- Passes thrust between two bearings on a turning shaft, and turns with them at up to 4,000 rpm in grease.
- Zero is the front face of the thrust bearing's turning washer (17 x 30, balls on a Ø23.5 circle behind it).
- At 3.4 a ball bearing begins. Its inner ring, Ø17 to Ø19.9, delivers the load. Its outer ring, Ø20.1 to Ø26, stands still and must never be touched.
- The 3.4 mm must hold within 0.02 mm, because it sets a spring's room elsewhere.
- Shaft: Ø17.004 to 17.009. Housing round it: Ø30.5.
- Load: 3,060 N along the axis.
- 5,000 a year.

A plain ring narrow enough to miss the still outer ring would press on the washer well inside its ball circle, and the washer could bend. So the ring is stepped. A Ø25 flange, 2.9 mm thick, backs the washer past the Ø23.5 ball circle. A Ø19.6 collar, 0.5 mm high, meets only the inner ring. That leaves the outer ring 0.5 mm clear of the flange and 0.25 mm clear of the collar.

The collar carries 3,060 N on 69 mm², or 44 MPa. I use 100Cr6, turned and parted from bar, then hardened so that the faces keep their width between hard bearing rings. Grinding both faces parallel holds 3.4 mm within 0.02 mm. The bore is 17.2 mm, so the spacer slides onto the shaft and the bearings' faces alone square it up.

The model, in OpenSCAD:

```openscad
// Spacer.

$fn = 96;

spacer_bore = 17.2;
spacer_d = 19.6;
spacer_w = 3.4;
flange_d = 25;  // the spacer backs the shaft washer beyond its balls
flange_w = 2.9;

// The half section of a ring.
module band(bore, d, z0, z1) {
    translate([bore / 2, z0])
        square([(d - bore) / 2, z1 - z0]);
}

rotate_extrude() {
    // the flange's band runs the full width below the spacer's shoulder
    union() {
        band(spacer_bore, flange_d, 0, flange_w);
        band(spacer_bore, spacer_d, 0, spacer_w);
    }
}
```
